A 16 mm pocket in the top of a gripper's body, full of greased moving parts, needs a lid that comes off by hand for service. The pocket's wall has three notches at 60°, 180° and 300°, each of 3 mm radius centred 6.7 mm from the axis and 7.2 mm deep, and a groove 20.6 mm in diameter from 5.4 to 7.2 mm below the top. At 0°, 120° and 240° the jaws' finger tabs come within 10 mm of the axis above the body, and the jaws' feet pass 6.3 mm to either side of those centre lines inside it; the jaws' inner ends run 0.7 mm below the top, and the central wedge rises to 0.9 mm below it. The lid carries no load, and 1,500 are needed a year.

Three spring legs use the notches and groove that are there and need no screws. Such legs are slow to machine but come free from a mould, so the lid is one PA6 moulding, with slides for the barbs.

The disc is 20.6 mm across and 0.6 mm thick. Three flats, 9.5 mm from the axis, leave the tabs 0.5 mm. The disc is flat underneath, so the jaws' inner ends keep their 0.7 mm and the wedge its 0.9 mm.

Each leg is 6.9 mm long, 2.4 mm wide and 1.1 mm thick at its root, and clears the jaws' feet by about 0.5 mm. Its barb stands 0.4 mm past the notch wall. Snapping in strains the root by about 1.5 × 1.1 × 0.4 / 5.7² = 2%, which PA6 takes.

The barb's back slopes 30° from square, so it holds in the groove but lets go when the lid is lifted at a flat. The jaws must be open for that, as closed they leave only the 0.5 mm there. The legs fit only the notches, which keys the flats to the jaws.

CAD program (CadQuery, mm):

```python
"""Top cover. z = 0 is the face that lies on the housing."""

from math import radians, tan
import cadquery as cq

JAW_ANGLES = (0, 120, 240)
RAMP_ANGLE = 30  # the barbs' lead-in, to the axis
LID_D = 20.6
LID_T = 0.6
LID_FLAT = 9.5
LID_DRAFT = 1
NOTCH_ANGLE = 60  # midway between two jaws
NOTCH_R = 6.7  # from the axis to its centre
NOTCH_D = 6
CATCH_DEPTH = 5.4  # from the top to the edge that the barbs catch
LEG_L = 6.9
LEG_W = 2.4
LEG_T = 1.1
LEG_PLAY = 0.05
LEG_DRAFT = 0.5
LEG_ROOT_R = 0.4
BARB = 0.4
BARB_BACK = 30  # degrees from square: it holds well, yet the cover can be lifted off
BARB_LAND = 0.2

# One leg, about the centre of its notch
wall, crest, root = NOTCH_D / 2, NOTCH_D / 2 + BARB, NOTCH_D / 2 - LEG_PLAY - LEG_T
neck = wall - LEG_PLAY - CATCH_DEPTH * tan(radians(LEG_DRAFT))
back = tan(radians(BARB_BACK))
land_end = CATCH_DEPTH + BARB * back + BARB_LAND
inside = (
    cq.Workplane("XZ")
    .polyline([(-NOTCH_D, 0), (-NOTCH_D, -LEG_L), (root + LEG_L * tan(radians(LEG_DRAFT)), -LEG_L), (root, 0)])
    .close()
    .extrude(LEG_W, both=True)
    .edges("|Y").edges(">Z").edges(">X")
    .fillet(LEG_ROOT_R)
)
leg = (
    cq.Workplane("XZ")
    .polyline([(0, 0), (0, -LEG_L), (crest - (LEG_L - land_end) * tan(radians(RAMP_ANGLE)), -LEG_L), (crest, -land_end),
               (crest, BARB_LAND - land_end), (neck, (wall - neck) * back - CATCH_DEPTH), (wall - LEG_PLAY, 0)])
    .close()
    .revolve(360, (0, 0, 0), (0, 1, 0))
    .intersect(cq.Workplane("XY").rect(2 * NOTCH_D, LEG_W).extrude(-LEG_L, taper=LEG_DRAFT))
    .cut(inside)
)
legs = (
    cq.Workplane("XY")
    .polarArray(NOTCH_R, NOTCH_ANGLE, 360, len(JAW_ANGLES))
    .eachpoint(lambda loc: leg.val().moved(loc))
)

outline = (
    cq.Sketch()
    .circle(LID_D / 2)
    .parray(LID_FLAT + LID_D / 2, 0, 360, len(JAW_ANGLES))
    .rect(LID_D, LID_D, mode="s")
)
cover = cq.Workplane("XY").placeSketch(outline).extrude(LID_T, taper=LID_DRAFT).union(legs)

result = cover
```
